Cables rise through the hollow base joint of a robot, and this fixed tube keeps them apart from the grease and from the parts turning round them. Heights count up from the underside of the base's deck, which is 16 mm thick with a Ø50 hole, an O-ring of 50 × 2 and four M5 threads on Ø65 below. A sleeve of 54 mm bore spins round the tube at up to 1,050 rpm from 43 to 118 mm, a 50 × 72 × 8 lip seal in the turret runs on it from 119 to 127 mm at 33 rpm, and the turret's boss ends at 134 mm; a plastic liner of Ø42.1 is pressed inside. It is pushed up from below, through the seal, at final assembly; 300 a year.

The seal and the deck hole both want 50 mm, so the outside is one plain diameter, 0.04 under. That leaves 2 mm all round to the spinning sleeve. With a 42 mm bore for the liner the wall is 4 mm.

I turn it from C45 because the seal's lip would wear a groove in soft metal. The end where the lip runs is induction-hardened, and the outside is ground.

The tube goes in blind, from below, and a square edge would cut or fold the lip. Its top therefore has a cone 5 mm long at 20°, which starts at about Ø46 and opens the lip gradually. It ends at 138 mm, 4 mm above the turning boss, so the cables leave it clear of the boss's edge.

At the bottom a Ø78 flange, 5 mm thick, takes the four screws and presses the O-ring into the deck.

CAD program (build123d, mm):

```python
"""J1 guard tube."""

import math
from collections import namedtuple
from build123d import *

LEAD = 0.8  # lead-in of seats
EDGE = 0.5  # chamfer of turned pieces
PLAY = 0.04  # a spigot is so much smaller than its seat
PITCH = {3: 0.5, 4: 0.7, 5: 0.8, 6: 1, 8: 1.25, 10: 1.5, 12: 1.75}
CLEAR = {3: 3.4, 4: 4.5, 5: 5.5, 6: 6.6, 8: 9, 10: 11, 12: 13.5, 16: 18}
SINK = {3: 6, 4: 8, 5: 10, 6: 11, 8: 15, 10: 18, 12: 20, 16: 32}
DECK_SEAT = 134
TUBE_D, TUBE_BORE, TUBE_TOP, TUBE_FLANGE, TUBE_FLANGE_T, TUBE_PCD = 50, 42, 272, 78, 5, 65  # J1 guard tube
TUBE_NOSE = (5, 20)  # length and angle of the cone that opens the seal's lip
X, Y, Z = Vector(1, 0, 0), Vector(0, 1, 0), Vector(0, 0, 1)


def facing(origin, normal, across=None):
    """A plane that looks along normal. Its x is the product's x, or y where it looks along x."""
    return Plane(origin=origin, x_dir=across or (Y if abs(normal.X) > 0.99 else X), z_dir=normal)


def polar(r, angle):
    return r * math.cos(math.radians(angle)), r * math.sin(math.radians(angle))


def ring(pcd, count, first=0):
    return [polar(pcd / 2, first + 360 * k / count) for k in range(count)]


def outline(plane, points):
    """A closed outline; a third number rounds that corner."""
    area = sum(a[0] * b[1] - a[1] * b[0] for a, b in zip(points, points[1:] + points[:1]))
    with BuildSketch(plane) as shape:
        Polygon(*[p[:2] for p in (points if area > 0 else points[::-1])], align=None)
        for p in points:
            if len(p) > 2 and p[2]:
                fillet(shape.vertices().sort_by_distance((*p[:2], 0))[0], p[2])
    return shape.sketch


def panel(plane, u0, u1, v0, v1, r=0):
    return outline(plane, [(u0, v0, r), (u1, v0, r), (u1, v1, r), (u0, v1, r)])


def disc(plane, d, at=(0, 0)):
    with BuildSketch(plane) as shape:
        with Locations(at):
            Circle(d / 2)
    return shape.sketch


def rod(plane, d, low, high, at=(0, 0)):
    with BuildPart() as bar:
        extrude(disc(plane.offset(low), d, at), amount=high - low)
    return bar.part


def spun(plane, points):
    """A body of revolution about the plane's z, from (radius, height) corners."""
    with BuildPart() as body:
        revolve(outline(Plane(plane.origin, plane.x_dir, -plane.y_dir), points), axis=Axis(plane.origin, plane.z_dir))
    return body.part


def stepped(steps, inside=False):
    """The (radius, height) corners of a stepped shaft or bore (d, from, to), its outer edges chamfered."""
    way, points = -1 if inside else 1, []
    for k, (d, z0, z1) in enumerate(steps):
        r = d / 2
        proud = lambda n: d and (not 0 <= n < len(steps) or way * (d - steps[n][0]) > 4 * EDGE)
        points += [(r - way * EDGE, z0), (r, z0 + EDGE)] if proud(k - 1) else [(r, z0)]
        points += [(r, z1 - EDGE), (r - way * EDGE, z1)] if proud(k + 1) else [(r, z1)]
    return points


Turned = namedtuple("Turned", "outside inside neck relief bevel nose mouths", defaults=(None, None, 0, None, None))


def nose_drop(shape):
    return shape.nose[0] * math.tan(math.radians(shape.nose[1]))


def outer_profile(shape):
    """The outside's corners; a nose is a long cone in place of the last chamfer."""
    across, _, end = shape.outside[-1]
    points = stepped(shape.outside)
    return points[:-2] + [(across / 2, end - shape.nose[0]), (across / 2 - nose_drop(shape), end)] if shape.nose else points


def inner_profile(shape):
    """The bore's corners; mouths are the radii of a plain bore's two ends, in place of chamfers."""
    across, *ends = shape.inside[0]
    return [(across / 2, z, r) for z, r in zip(ends, shape.mouths)] if shape.mouths else stepped(shape.inside, True)


def turned(shape):
    with BuildPart() as body:
        add(spun(Plane.XY, outer_profile(shape) + inner_profile(shape)[::-1]))
        if shape.neck:
            revolve(panel(Plane.XZ, shape.neck[0] / 2, shape.neck[0] * 2, *shape.neck[1:]), Axis.Z, mode=Mode.SUBTRACT)
        if shape.bevel:
            r, z = shape.outside[0][0] / 2, shape.outside[0][2]
            revolve(outline(Plane.XZ, [(r - shape.bevel, z), (r, z - shape.bevel), (r, z)]), Axis.Z, mode=Mode.SUBTRACT)
        if shape.relief:
            add(rod(Plane.XY, *shape.relief), mode=Mode.SUBTRACT)
    return body.part


Holes = namedtuple("Holes", "name face points d depth kind sink over cored pitch", defaults=("drill", None, 0, 0, None))
Facing = namedtuple("Facing", "name face w h r over cored keep", defaults=(0, 0))
DRILL_POINT = {"blind": 0.18, "ream": 0.18, "mark": 0.3}  # times the diameter


def tapped(name, face, points, d, depth, **more):
    return Holes(name, face, points, d, depth, "tap", **more)


def cleared(name, face, points, screw, depth, sunk=None, over=0):
    return Holes(name, face, points, CLEAR[screw], depth, "drill", sunk is not None and (SINK[screw], sunk), over)


def tap_drill(holes):
    """Diameter and depth of the hole under a thread."""
    pitch = holes.pitch or PITCH[holes.d]
    return round(holes.d - pitch + 0.001, 1), holes.depth + math.ceil(2 * pitch + 0.5)


def cutters(cut):
    if isinstance(cut, Facing):
        with BuildPart() as room:
            with BuildSketch(cut.face):
                if cut.w == cut.h == 2 * cut.r:
                    Circle(cut.r)
                elif cut.h == 2 * cut.r:
                    SlotOverall(cut.w, cut.h)
                else:
                    add(panel(Plane.XY, -cut.w / 2, cut.w / 2, -cut.h / 2, cut.h / 2, cut.r))
                if cut.keep:
                    Circle(cut.keep / 2, mode=Mode.SUBTRACT)
            extrude(amount=cut.over)
        return [room.part]
    r, top = cut.d / 2, cut.over
    side = [(r, top), (r, -cut.depth), (0, -cut.depth)]
    if cut.kind == "tap":
        core, deep = tap_drill(cut)
        side[2:] = [(core / 2, -cut.depth), (core / 2, -deep), (0, -deep - 0.18 * core)]
    if cut.kind in DRILL_POINT:
        side[1:] = [(r, -cut.depth), (0, -cut.depth - DRILL_POINT[cut.kind] * cut.d)]
    if cut.kind == "seat":
        side[:1] = [*([(r + LEAD, top)] if top else []), (r + LEAD, 0), (r, -LEAD)]
    if cut.kind == "lead":
        side[:1] = [(r + cut.depth, 0)]
    if cut.sink:
        side[:1] = [(cut.sink[0] / 2, top), (cut.sink[0] / 2, -cut.sink[1]), (r, -cut.sink[1])]
    tool = spun(Plane.XY, [(0, top), *side])
    return [cut.face.location * Pos(u, v) * tool for u, v in cut.points]


def machine(cuts):
    """Takes faces and holes off the part that is being built."""
    for cut in cuts:
        add(cutters(cut), mode=Mode.SUBTRACT)


UNDER_DECK = facing((0, 0, DECK_SEAT), -Z)
TUBE_THREADS = tapped("guard tube threads", UNDER_DECK, ring(TUBE_PCD, 4, 45), 5, 9)
TUBE_L = TUBE_TOP - DECK_SEAT
TUBE_SHAPE = Turned([(TUBE_FLANGE, -TUBE_FLANGE_T, 0), (TUBE_D - PLAY, 0, TUBE_L)], [(TUBE_BORE, -TUBE_FLANGE_T, TUBE_L)], nose=TUBE_NOSE)
TUBE_HOLES = cleared("screw holes", facing((0, 0, -TUBE_FLANGE_T), -Z), TUBE_THREADS.points, 5, TUBE_FLANGE_T)
shape = TUBE_SHAPE
cuts = [TUBE_HOLES]

with BuildPart() as piece:
    add(turned(shape))
    machine(cuts)

result = piece.part
```
